A drone's right wing needs its segment between stations 417 and 607 (mm from the centre line; y forward, z up), twelve a year.

- Section, leading edge/trailing edge/thickness: 155/10/17.4 at 417, 137/22/13.8 at 607; camber 2.8%, incidence 2.5°, mean line through the hinge.
- An 8 mm carbon tube at y 122, z 53.7 ends at 440. It stays removable and needs 4 mm of end room.
- For life: 4 mm carbon tube at y 62, z 51, and 2 mm rods at y 102, z 50 and 57; they run on past 607 and enter from there.
- Inboard neighbour: 1 mm rib at 412 to 413, with window edges at y 80 and 106. An 8 mm square cable duct opens through it at y 139, z 53.
- Wing tip: ahead of y 96 its seam lies at 605.5. Its two clips need a 1 mm rib at 602 to 603 to hook behind, with window edges at y 80 and 106.
- Aileron as far as 575, ±20°, on a 1.5 mm pin at y 35, z 48.5; bearings up to 427 and at 528 to 548. The pin ends at 605.5.
- Bending at 440: 1.6 N m.
- 0 to 60 °C.

The main tube stops 23 mm into this segment, so the load has to change over here. The tube ends in a blind seat, 8.3 mm bore in a 10 mm sleeve, on a web that reaches both skins. The bore goes on to 444 for the end room.

From there the two rods work as a pair 7 mm apart: 1.6 N m gives 229 N in each, 73 MPa in the carbon. A 0.72 mm web joins them along the span, and channels on it keep them from buckling. At both ends they and the 4 mm tube are bonded in 20 mm sleeves, filled with epoxy through ports in the underside.

PA12 powder printing builds web, channels and skin as one. The segment stands on end, and the powder leaves by the rib windows and the channels' open sides.

Behind the hinge the shell is cut away as far as 575, but for the knuckles, and one curved wall closes it. Beyond 575 the trailing edge is fixed and houses the pin's end.

The part in CadQuery (millimetres):

```python
"""Outer wing right."""

import math
import cadquery as cq

SKIN = 0.72
RIB, GRID_Y = 0.72, 42  # triangular grid inside every skin: its width and first line
GRID_PITCH = 30
GRID_DEPTH = 1.4
EDGE, CAMBER, INCIDENCE = 0.9, 0.028, 2.5  # trailing edge
SEAMS = (97, 230, 417, 607)
TIP_STEP, TIP_STEP_Y = 1.5, 96  # ahead of this the tip's seam steps inboard
HINGE_Y, HINGE_Z = 35, 48.5
PANEL = [(SEAMS[0], 177, -2, 21.5, 0), (SEAMS[1], 170, 2, 20.2, 0), (SEAMS[2], 155, 10, 17.4, 0), (SEAMS[3], 137, 22, 13.8, 0)]
PLAY, LEAD_IN = 0.3, 0.4
END_PLAY = 4
MAIN_Y = 122
MAIN_Z = 53.7
MAIN_D = 8
MAIN_END = 440
CAP_Y, CAP_ZS, CAP_D, CAP_SPAN = 102, (50, 57), 2, (103, 626)
REAR_Y = 62
REAR_Z = 51
REAR_D = 4
REAR_SPAN = (51, 626)
RECESS, END_RIB, MID_RIB = 4, 1, 185
BOND, BOND_WEB, GLUE_PORT, WITNESS = 20, 1, 3, 1.5  # the sleeves in which caps and rear spar are bonded, and their two holes in the underside
TIP_SEATS = SEAMS[3] + BOND
GUIDE_XS, GUIDE_LONG, FUNNEL = (153, MID_RIB, 300, 346, 487, 534), 2.4, (6.6, 1.4)  # the rear spar's guides between the sleeves; their mouth and its depth
CHANNEL_MOUTH = 0.85  # the open side of a rod's channel, in rod diameters
POSTS = [(58, 66), (80, 85), (98.5, 106), (115.5, 128.5)]  # what stands between an end rib's windows
DUCT, DUCT_BEHIND = 8, 16  # square cable duct, and its middle behind the leading edge
CLIP_WIDE, CLIP_THICK, BARB, CLIP_PLAY = 5, 0.9, 0.7, 0.2
CLIP_EDGES, RELEASE_HOLE = [(POSTS[1][0], 1), (POSTS[2][1], -1)], 3  # the posts' edges that a joint's clips hook over, and which way
TAB_YS = (69, 92, 112)
HINGE_GAP = 0.5
HINGE_LIP = 2.2
PIN_HOLE = 1.8
KNUCKLE_LAND = 5
AILERON = (SEAMS[1], 575)
AILERON_KNUCKLES = [(283, 304), (406, 427), (528, 548)]
WING_HINGE = cq.Vector(0, HINGE_Y, HINGE_Z)


def group(shapes):
    return cq.Workplane("XY").newObject(list(shapes))


def block(x0, x1, y0=-600, y1=600, z0=-100, z1=250):
    return cq.Solid.makeBox(abs(x1 - x0), abs(y1 - y0), abs(z1 - z0), cq.Vector(min(x0, x1), min(y0, y1), min(z0, z1)))


def rod(d, a, b, d_end=None):
    """A cylinder, or a cone, from the point a to the point b."""
    a = cq.Vector(a)
    way = cq.Vector(b) - a
    if d_end and abs(d_end - d) > 0.01:
        return cq.Solid.makeCone(d / 2, d_end / 2, way.Length, a, way)
    return cq.Solid.makeCylinder(d / 2, way.Length, a, way)


def along_x(d, x0, x1, y=0, z=0, d_end=None):
    return rod(d, (x0, y, z), (x1, y, z), d_end)


def along_z(d, z0, z1, x=0, y=0):
    return rod(d, (x, y, z0), (x, y, z1))


def lead_in(d, mouth, way):
    """The chamfer at the mouth of a bore that runs in along way."""
    mouth, way = cq.Vector(mouth), cq.Vector(way)
    return rod(d + 4 * LEAD_IN, mouth - way * LEAD_IN, mouth + way * (2 * LEAD_IN), d - 2 * LEAD_IN)


def prism(points, way):
    return cq.Solid.extrudeLinear(cq.Wire.makePolygon(points, close=True), [], way)


OUTER, INNER, CORE = range(3)  # outside of the skin, inside of the skin, crest of the ribs
STEPS = 6
INNER_STEPS = 8


def half_depth(thick, f):
    """Half the thickness of a NACA four-digit section at the fraction f of its chord."""
    return 5 * thick * (0.2969 * math.sqrt(f) - 0.126 * f - 0.3516 * f**2 + 0.2843 * f**3 - 0.1036 * f**4) + EDGE / 2 * f


def cambered(row, y):
    """Height of the wing's mean line, which passes through the aileron hinge at every station."""
    _, le, te, _, rise = row

    def arch(at):
        f = (le - at) / (le - te)
        return CAMBER * (le - te) * f * (1 - f) * (4.9 - 2 * f)

    return HINGE_Z + rise + (y - HINGE_Y) * math.tan(math.radians(INCIDENCE)) + arch(y) - arch(HINGE_Y)


def row_at(rows, x):
    a, b = next((pair for pair in zip(rows, rows[1:]) if x <= pair[1][0]), rows[-2:])
    return [u + (v - u) * (x - a[0]) / (b[0] - a[0]) for u, v in zip(a, b)]


def depth_at(rows, x, y):
    _, le, te, thick, _ = row_at(rows, x)
    return half_depth(thick, (le - y) / (le - te))


def last_fraction(thick, least):
    """The part of a section's chord behind which less than least is left to each side."""
    return max(k / 1000 for k in range(300, 1001) if half_depth(thick, k / 1000) >= least)


def foil(row, sunk=0, least=0):
    """Points of a wing section, from the lower trailing edge round the nose. It is thinner by sunk, and ends where less than least is left."""
    x, le, te, thick, _ = row
    end = last_fraction(thick, least)
    points = []
    for k in range(-STEPS, STEPS + 1):
        f = end * (k / STEPS) ** 2
        y = le - (le - te) * f - 1.5 * sunk * max(1 - f / 0.3, 0) ** 2
        depth = half_depth(thick, f) * (1 - sunk / half_depth(thick, max(f, 0.3)))
        points.append(cq.Vector(x, y, cambered(row, y) + math.copysign(depth, k)))
    return points


def spline(points):
    return cq.Edge.makeSpline(points, parameters=list(range(len(points))), scale=False)


def on_skin_curve(row, least):
    """Points of a wing section's outer curve itself, so that the wall under it comes out even."""
    curve, end = spline(foil(row)), math.sqrt(last_fraction(row[3], least))
    return [curve.positionAt(STEPS * (1 + end * k / INNER_STEPS), mode="parameter") for k in range(-INNER_STEPS, INNER_STEPS + 1)]


def moved_in(rings, depth, nose=0):
    """The points of a loft's two sections, moved square to its surface; the one on a leading edge goes further by nose."""
    before, after = rings
    out = []
    for ring in rings:
        moved = []
        for k, p in enumerate(ring):
            along = ring[min(k + 1, len(ring) - 1)] - ring[max(k - 1, 0)]
            square = along.cross(after[k] - before[k]).normalized()
            moved.append(p - square * (depth + nose * (k == INNER_STEPS)))
        out.append(moved)
    return out


def in_section(outside, inside):
    """The point in the plane of its own section that lies as deep under the surface as inside does."""
    shift = inside - outside
    flat = cq.Vector(0, shift.y, shift.z)
    return outside + flat * (shift.Length / flat.Length) ** 2


def wing_sections(rows, layer):
    if layer == OUTER:
        return [foil(r) for r in rows]
    if layer == CORE:
        return [foil(r, GRID_DEPTH, GRID_DEPTH + 0.3) for r in rows]
    outside = [on_skin_curve(r, SKIN + 0.3) for r in rows]
    return [list(map(in_section, *rings)) for rings in zip(outside, moved_in(outside, SKIN, 0.15))]


def wing_form(rows, layer):
    wires = [cq.Wire.assembleEdges([spline(r), cq.Edge.makeLine(r[-1], r[0])]) for r in wing_sections(rows, layer)]
    return cq.Workplane(obj=cq.Solid.makeLoft(wires, True))


def rib_grid(x0, x1, y0, y1, first=GRID_Y):
    """Walls on a triangular grid, standing between x0 and x1 and from y0 to y1; first is the y of one of its lines."""
    side, radius = 2 * GRID_PITCH / math.sqrt(3), 2 * GRID_PITCH / 3 - RIB
    rows = range(math.floor((y0 - first) / GRID_PITCH), math.ceil((y1 - first) / GRID_PITCH))
    columns = range(math.floor(2 * x0 / side), math.ceil(2 * x1 / side) + 1)
    half = radius * math.sqrt(3) / 2
    triangle = [(0, radius), (-half, -radius / 2), (half, -radius / 2), (0, radius)]
    spots = [cq.Location((i * side / 2, first + GRID_PITCH * (j + (1 if (i + j) % 2 else 2) / 3), 0), (0, 0, 1), 0 if (i + j) % 2 else 180)
             for i in columns for j in rows]
    grid = (
        cq.Sketch()
        .push([((x0 + x1) / 2, (y0 + y1) / 2)])
        .rect(x1 - x0, y1 - y0)
        .reset()
        .push(spots)
        .polygon(triangle, mode="s")
        .reset()
    )
    return cq.Workplane("XY", origin=(0, 0, -20)).placeSketch(grid).extrude(150)


def ribbed_room(inner, core, walls, solid):
    """The air inside a skin. The core cuts the walls down to shallow ribs; solid is what else stands inside."""
    ribs = walls.cut(core)
    room = inner.cut(group([*ribs.solids().vals(), *solid]))
    return max(room.solids().vals(), key=lambda s: s.Volume())  # closed crumbs between the ribs print solid


def clip(catch, way, over, length):
    """A snap arm that comes along way from its root, length behind the edge at catch, and hooks BARB past that edge toward over."""
    catch, way, over = cq.Vector(catch), cq.Vector(way), cq.Vector(over)
    outline = [(-length - 1, 1), (-length, 1), (-length, -0.1), (CLIP_PLAY, -0.1), (CLIP_PLAY, BARB),
               (0.9, BARB), (3, -0.2), (3, -0.1 - CLIP_THICK), (-length - 1, -0.1 - CLIP_THICK)]
    wide = way.cross(over) * CLIP_WIDE
    return prism([catch + way * a + over * b - wide * 0.5 for a, b in outline], wide)


def rib_at(seam, side):
    """The two faces of the recessed end rib on that side of a seam."""
    return sorted((seam + side * RECESS, seam + side * (RECESS + END_RIB)))


def rib_posts(x0, x1):
    return [block(x0, x1, y0, y1, 30, 75) for y0, y1 in POSTS]


def duct_at(seam):
    row = row_at(PANEL, seam)
    return row[1] - DUCT_BEHIND, cambered(row, row[1] - DUCT_BEHIND)


def duct_mouth(seam, side):
    (y, z), r = duct_at(seam), DUCT / 2 + RIB
    return [block(*rib_at(seam, side), y - r, y + r, 30, 75), block(seam + side, seam + side * (RECESS + 0.5), y - r, y + r, z - r, z + r)]


def duct_hole(seam):
    (y, z), r = duct_at(seam), DUCT / 2
    return block(seam - 6, seam + 6, y - r, y + r, z - r, z + r)


def channel(d, x0, x1, y, z=0):
    """Guides a carbon rod and keeps it from buckling. It is open aft, so that the powder comes out."""
    mouth = CHANNEL_MOUTH * d / 2
    return along_x(d + PLAY + 2 * RIB, x0, x1, y, z).cut(block(x0, x1, y - d - 1, y - RIB, z - mouth, z + mouth))


def spar_web(x0, x1):
    """The shear web, with a channel for each spar cap."""
    return [block(x0, x1, CAP_Y - RIB / 2, CAP_Y + RIB / 2, 30, 65), *(channel(CAP_D, x0, x1, CAP_Y, z) for z in CAP_ZS)]


def glue_ports(x, way, grown=0):
    """From the underside into the middle of the sleeves that begin at x, and a witness hole near their end. The caps' port passes both sides of the lower cap."""
    return [along_z(d + 2 * grown, 30, top + grown, x + way * at, y)
            for y, top in ((REAR_Y, REAR_Z), (CAP_Y, CAP_ZS[1])) for d, at in ((GLUE_PORT, BOND / 2), (WITNESS, BOND - 2.5))]


def bond_seats(x, way):
    """A closed sleeve round each cap and the rear spar, on webs to both skins."""
    end = x + way * BOND
    return [along_x(REAR_D + PLAY + 2 * RIB, x, end, REAR_Y, REAR_Z), *(along_x(CAP_D + PLAY + 2 * RIB, x, end, CAP_Y, z) for z in CAP_ZS),
            *(block(x, end, y - BOND_WEB / 2, y + BOND_WEB / 2, 30, top) for y, top in ((REAR_Y, 60), (CAP_Y, 65))), *glue_ports(x, way, RIB)]


def guide(x):
    """A post with an eye for the rear spar."""
    return [block(x, x + RIB, REAR_Y - 2.5, REAR_Y + 2.5, 30, 60), along_x(FUNNEL[0] + 1, x, x + GUIDE_LONG, REAR_Y, REAR_Z)]


def funnel(x):
    """The mouth of the guide at x; it looks outboard."""
    (mouth, deep), face = FUNNEL, x + GUIDE_LONG
    flare = (mouth - REAR_D - PLAY) / deep
    return along_x(mouth + flare, face + 1, face - deep - 0.5, REAR_Y, REAR_Z, REAR_D + PLAY - flare / 2)


def rod_lead_ins(cap_x, rear_x, way):
    return [lead_in(REAR_D + PLAY, (rear_x, REAR_Y, REAR_Z), (way, 0, 0)), *(lead_in(CAP_D + PLAY, (cap_x, CAP_Y, z), (way, 0, 0)) for z in CAP_ZS)]


def rod_ways(x0, x1):
    """What carries caps and rear spar from the end rib's face at x0 to the one at x1, and what is cut out of it. The rods come in from outboard."""
    guides = [x0 + BOND, *(x for x in GUIDE_XS if x0 < x < x1)]
    return ([*bond_seats(x0, 1), *bond_seats(x1, -1), *spar_web(x0 + BOND, x1 - BOND), *(shape for x in guides for shape in guide(x))],
            [*glue_ports(x0, 1), *glue_ports(x1, -1), *map(funnel, guides)])


def spar_holes():
    return [along_x(MAIN_D + PLAY, -MAIN_END - END_PLAY, MAIN_END + END_PLAY, MAIN_Y, MAIN_Z),
            along_x(REAR_D + PLAY, REAR_SPAN[0] - END_PLAY, TIP_SEATS + PLAY, REAR_Y, REAR_Z),
            *(along_x(CAP_D + PLAY, CAP_SPAN[0] - PLAY, TIP_SEATS + PLAY, CAP_Y, z) for z in CAP_ZS)]


def tip_step():
    return block(SEAMS[3] - TIP_STEP, SEAMS[3] + 1, TIP_STEP_Y, 190, 30, 75)


def skin_tabs(seam):
    """They keep the two skins flush."""
    row, parts = row_at(PANEL, seam), []
    outline = [(4.5, 0.4), (0.3, 0.4), (0.3, SKIN + 0.2), (-2, SKIN + 0.2), (-3, SKIN + 0.4), (-3, SKIN + 1.25), (4.5, SKIN + 1.5)]
    for y in TAB_YS:
        for up in (1, -1):
            start, end = (cq.Vector(seam, at, cambered(row, at) + up * depth_at(PANEL, seam, at)) for at in (y - 2, y + 2))
            across = end - start
            inward = cq.Vector(up, 0, 0).cross(across).normalized() * -1
            parts.append(prism([start + cq.Vector(a, 0, 0) + inward * b for a, b in outline], across))
    return parts


def joint_clips(seam):
    """At a bonded seam: two clips that hook behind the next rib inboard, and the skin's tabs."""
    row, reach = row_at(PANEL, seam), 2 * RECESS + END_RIB
    return [*(clip((seam - RECESS - END_RIB, y, cambered(row, y)), (-1, 0, 0), (0, way, 0), reach) for y, way in CLIP_EDGES), *skin_tabs(seam)]


def release_holes(seam):
    """In the underside, inboard of a bonded seam: after the dry fit, a pin through each levers its clip clear."""
    return [along_z(RELEASE_HOLE, 30, cambered(row_at(PANEL, seam), y), rib_at(seam, -1)[0] - 2.5, y + 0.4 * way) for y, way in CLIP_EDGES]


def wing_hinge_radius(x):
    return depth_at(PANEL, min(x, AILERON[1]), HINGE_Y)


def barrel(a, b, less=0):
    return along_x(2 * (wing_hinge_radius(a) - less), a, b, d_end=2 * (wing_hinge_radius(b) - less))


def between(span, knuckles):
    ends = [span[0], *(x for knuckle in knuckles for x in knuckle), span[1]]
    return [(a, b) for a, b in zip(ends[::2], ends[1::2]) if b > a]


def hinge_cut(span, knuckles):
    """What a fixed surface gives up for its flap: all behind the hinge but the knuckles, and a cove between them."""
    coves = [shape for a, b in between(span, knuckles) for shape in (block(a, b, -1, HINGE_LIP, -15, 15), barrel(a, b))]
    return (
        cq.Workplane(obj=block(*span, -60, 0, -15, 15))
        .cut(group(barrel(a, b, HINGE_GAP) for a, b in knuckles))
        .union(group(coves))
        .translate(WING_HINGE)
    )


def hinge_bar(x0, x1, span, knuckles):
    """Closes a fixed surface toward its flap: it carries the knuckles, and follows each cove with one wall."""
    bar = [block(x0, x1, -60, HINGE_LIP + RIB, -15, 15), *(barrel(a - RIB, b + RIB, -RIB - 0.03) for a, b in between(span, knuckles))]
    return group(bar).translate(WING_HINGE).vals()


def knuckle_slots(spans):
    """Powder falls out of the pin's hole through these, underneath."""
    return group(block(a + KNUCKLE_LAND, b - KNUCKLE_LAND, -0.7, 0.7, -15, 0) for a, b in spans).translate(WING_HINGE)


def hinged_segment(rows, more, cuts):
    """A wing segment that carries an aileron; more is what else stands inside it, cuts what else is taken out."""
    x0, x1 = rows[0][0], rows[1][0]
    inboard, outboard, clips = rib_at(x0, 1), rib_at(x1, -1), joint_clips(x0)
    span, (seats, ports) = (AILERON[0] - 1, AILERON[1]), rod_ways(inboard[0], outboard[1])
    walls = rib_grid(inboard[0], outboard[1], GRID_Y - RIB / 2, rows[0][1] + 2).union(
        group([block(*inboard, -20, 190, 30, 75), block(*outboard, -20, 190, 30, 75)])
    )
    solid = [*rib_posts(*inboard), *rib_posts(*outboard), *seats, *duct_mouth(x0, 1), *clips, *more,
             *hinge_bar(x0 - 1, x1 + 1, span, AILERON_KNUCKLES)]
    holes = [*spar_holes(), *ports, *rod_lead_ins(outboard[1], outboard[1], -1), duct_hole(x0), *release_holes(x1),
             along_x(PIN_HOLE, x0 - 1, x1 + 1, HINGE_Y, HINGE_Z), *cuts]
    return (
        wing_form(rows, OUTER)
        .cut(hinge_cut(span, AILERON_KNUCKLES))
        .cut(group(holes))
        .cut(knuckle_slots([*AILERON_KNUCKLES[::2], (AILERON[1], SEAMS[3])]))
        .union(group(clips))
        .cut(ribbed_room(wing_form(rows, INNER), wing_form(rows, CORE), walls, solid))
    )


def make_outer_wing_right():
    x0, x1 = rib_at(SEAMS[2], 1)[0], MAIN_END + END_PLAY + 1
    spar_end = [along_x(MAIN_D + 2, x0, x1, MAIN_Y, MAIN_Z), block(x0, x1, MAIN_Y - RIB / 2, MAIN_Y + RIB / 2, 30, 75)]  # a blind seat, on a web to both skins
    return hinged_segment(PANEL[2:], spar_end, [tip_step(), lead_in(MAIN_D + PLAY, (x0, MAIN_Y, MAIN_Z), (1, 0, 0))])


result = make_outer_wing_right()
```
